- This is a servo's output: it takes 0.49 N m from the last pinion to the horn, with a 49 N side pull. Heights are from the case floor, in mm.
- Horn: 25-tooth spline, 5.97 across, top at 32.7; M3 screw with 4 of thread.
- Bearings: 6 x 10 x 2.5 from 25.35, fitted over the spline; 5 x 8 x 2 from 14.5.
- Pinion: 10 teeth, module 0.4, 25 degrees, shifted +0.45, 8.0 away, meshing from 21.35 to 25.05. Ratio 3:1. Room across the wheel: 12.7.
- Another wheel on the pinion's axis, 10.2 across, passes at 19.65 to 20.95.
- A plastic coupler, 3.06 wide and 2.3 high, presses in from below. Its round ends, 3.96 apart, are cropped flat to 3.6.
- A 2 mm stop pin crosses at 18.5.
- Keep it light: 2.5 g at most. 50,000 a year.

Steel would weigh about 5 g here, so the gear is 7075 aluminium at about 1.8 g. It is turned from bar, which puts both journals, wheel and spline on one axis; the teeth are then hobbed and the spline milled.

The ratio gives 30 teeth, 12.44 mm across with the shift that matches the pinion. They carry 0.49 / 0.006 = 82 N, spread over the full 3.7 mm face because aluminium flanks are the limit.

Below the wheel the neck is 5.4 mm. The passing wheel leaves 8.0 - 5.1 - 2.7 = 0.2 mm, so it can't be thicker. A 6.8 mm hub above the wheel meets the upper bearing's inner ring. The journals are 5.99 and 4.99 mm, a close slip fit.

A groove 5.2 mm across lets the spline cutter run out. With the M3 hole inside, it still sees only 490 / 24.5 = 20 MPa in torsion. The coupler's pocket is 2.4 mm deep and stops 0.5 mm short of the pin's hole.

CAD program (FreeCAD, mm):

```python
"""Output gear."""

import math
import FreeCAD as App
import Part
from FreeCAD import Vector

SPLINE_TEETH, SPLINE_D, SPLINE_ROOT, SPLINE_ANGLE, SPLINE_TOP, SPLINE_L = 25, 5.97, 5.35, 90, 32.7, 3.2
CROWN_D, CROWN_H, RUN_OUT_D, RUN_OUT_W = 4.4, 0.4, 5.2, 0.5
HORN_THREAD, HORN_PITCH, HORN_SINK = 3, 0.5, 3.7
HORN_THREAD_L, HORN_DRILL_L = 5, 6.4
LEAD_IN = 0.3
DECK_Z = 13.8
MODULE, ANGLE, WHEEL, SHIFT, BACKLASH = 0.4, 25, 30, 0.45, 0.05
FACES = (1.3, 0.9, 1.1, 1.3, 3.7)  # face widths of the wheels from the deck up; this gear's is the last
DEDENDUM = 1.25
ROOT_ROUND = 0.35
END_PLAY, FLOAT = 0.05, 0.1  # over this gear's hub, and under its neck: 0.15 in all
WHEEL_GAP = 0.4  # between overlapping wheels, of which the end float takes 0.25 at most
BUSH_L = 1.3
UPPER_BORE, UPPER_Z = 6, 25.35  # MR106
LOWER_BORE, LOWER_WIDTH, LOWER_Z = 5, 2, 14.5  # MR85
JOURNAL_PLAY = 0.01
HUB_D, NECK_D = 6.8, 5.4
STOP_PIN_D = 2
STOP_PIN_Z = 18.5
POCKET_W, POCKET_L, POCKET_DEPTH = 3, 3.9, 2.4


def sin(angle):
    return math.sin(math.radians(angle))


def cos(angle):
    return math.cos(math.radians(angle))


def tan(angle):
    return math.tan(math.radians(angle))


WHEEL_TIP = MODULE * (WHEEL + 2 - 2 * SHIFT)
WHEEL_Z = DECK_Z + BUSH_L + END_PLAY + sum(face + WHEEL_GAP for face in FACES[:-1])
OUTPUT_FOOT_Z = LOWER_Z + FLOAT
SPLINE_Z = SPLINE_TOP - SPLINE_L


def involute_teeth(module, angle, count, shift, tip_d, backlash):
    """The outline of a spur gear, with a tooth on +x."""
    pitch_r, tip_r = module * count / 2, tip_d / 2
    base_r, root_r = pitch_r * cos(angle), pitch_r - (DEDENDUM - shift) * module
    thickness = module * (math.pi / 2 + 2 * shift * tan(angle)) - backlash

    def half_tooth(r):
        roll = math.acos(min(base_r / r, 1))
        return math.degrees(thickness / (2 * pitch_r) + tan(angle) - math.radians(angle) - math.tan(roll) + roll)

    def at(r, turn):
        return Vector(r * cos(turn), r * sin(turn), 0)

    foot_r = root_r + ROOT_ROUND * module  # outside the base circle
    middle_r = (foot_r + tip_r) / 2
    pitch, foot, middle, land = 360 / count, half_tooth(foot_r), half_tooth(middle_r), half_tooth(tip_r)
    edges = []
    for k in range(count):
        turn = k * pitch
        edges += [
            Part.Arc(at(foot_r, turn - foot), at(middle_r, turn - middle), at(tip_r, turn - land)).toShape(),
            Part.Arc(at(tip_r, turn - land), at(tip_r, turn), at(tip_r, turn + land)).toShape(),
            Part.Arc(at(tip_r, turn + land), at(middle_r, turn + middle), at(foot_r, turn + foot)).toShape(),
            Part.Arc(at(foot_r, turn + foot), at(root_r, turn + pitch / 2), at(foot_r, turn + pitch - foot)).toShape(),
        ]
    return Part.Face(Part.Wire(edges))


def turned(outline):
    """A solid of revolution about z, from its half section as (diameter, z) corners."""
    points = [Vector(d / 2, 0, z) for d, z in outline]
    section = Part.Face(Part.makePolygon(points + points[:1]))
    return section.revolve(Vector(0, 0, 0), Vector(0, 0, 1), 360)


def output_outline():
    """The outside of the output gear without its wheel, from its lower end: journal, neck, hub, journal, run-out groove, spline."""
    lower_d, upper_d = LOWER_BORE - JOURNAL_PLAY, UPPER_BORE - JOURNAL_PLAY
    neck_z, hub_z = OUTPUT_FOOT_Z + LOWER_WIDTH, UPPER_Z - END_PLAY
    return [
        (lower_d - 2 * LEAD_IN, OUTPUT_FOOT_Z), (lower_d, OUTPUT_FOOT_Z + LEAD_IN), (lower_d, neck_z), (NECK_D, neck_z), (NECK_D, WHEEL_Z),
        (HUB_D, WHEEL_Z), (HUB_D, hub_z), (upper_d, hub_z), (upper_d, SPLINE_Z - RUN_OUT_W),
        (RUN_OUT_D, SPLINE_Z - RUN_OUT_W), (RUN_OUT_D, SPLINE_Z), (SPLINE_D, SPLINE_Z), (SPLINE_D, SPLINE_TOP - CROWN_H), (CROWN_D, SPLINE_TOP),
    ]


def spline_corners():
    """The spline's outline, vee by vee; the flanks run on a little past the turned tips."""
    root, depth = SPLINE_ROOT / 2, (SPLINE_D - SPLINE_ROOT) / 2 + JOURNAL_PLAY
    vee = [Vector(root + abs(k) * depth, k * depth * tan(SPLINE_ANGLE / 2), SPLINE_Z) for k in (-1, 0, 1)]
    turns = [App.Rotation(Vector(0, 0, 1), 360 * tooth / SPLINE_TEETH) for tooth in range(SPLINE_TEETH)]
    return [turn.multVec(corner) for turn in turns for corner in vee]


def pocket():
    """The slot in the lower end."""
    r, x, z = POCKET_W / 2, (POCKET_L - POCKET_W) / 2, OUTPUT_FOOT_Z
    outline = Part.Wire([
        Part.LineSegment(Vector(-x, -r, z), Vector(x, -r, z)).toShape(),
        Part.Arc(Vector(x, -r, z), Vector(x + r, 0, z), Vector(x, r, z)).toShape(),
        Part.LineSegment(Vector(x, r, z), Vector(-x, r, z)).toShape(),
        Part.Arc(Vector(-x, r, z), Vector(-x - r, 0, z), Vector(-x, -r, z)).toShape(),
    ])
    return Part.Face(outline).extrude(Vector(0, 0, POCKET_DEPTH))


def make_output_gear():
    """Spline and groove stand above the upper bearing; the thread reaches down into it."""
    core_d = HORN_THREAD - HORN_PITCH
    thread_z, drill_z = SPLINE_TOP - HORN_THREAD_L, SPLINE_TOP - HORN_DRILL_L
    hole = [(HORN_SINK, SPLINE_TOP), (HORN_THREAD, SPLINE_TOP - (HORN_SINK - HORN_THREAD) / 2), (HORN_THREAD, thread_z), (core_d, thread_z), (core_d, drill_z), (0, drill_z - core_d / 2 / tan(59))]
    gear = turned([*output_outline(), *hole, (0, OUTPUT_FOOT_Z)])

    teeth = involute_teeth(MODULE, ANGLE, WHEEL, -SHIFT, WHEEL_TIP, BACKLASH)
    wheel = teeth.extrude(Vector(0, 0, FACES[-1])).translated(Vector(0, 0, WHEEL_Z))
    gear = gear.fuse(wheel).removeSplitter()

    corners = spline_corners()
    spline = Part.Face(Part.makePolygon(corners + corners[:1])).extrude(Vector(0, 0, SPLINE_L))
    gear = gear.cut(Part.makeCylinder(SPLINE_D, SPLINE_L, Vector(0, 0, SPLINE_Z)).cut(spline))

    gear = gear.cut(pocket())
    stop_pin = Part.makeCylinder(STOP_PIN_D / 2, HUB_D, Vector(-HUB_D / 2, 0, STOP_PIN_Z), Vector(1, 0, 0))
    return gear.cut(stop_pin).removeSplitter()


result = make_output_gear()
Part.show(result)
```
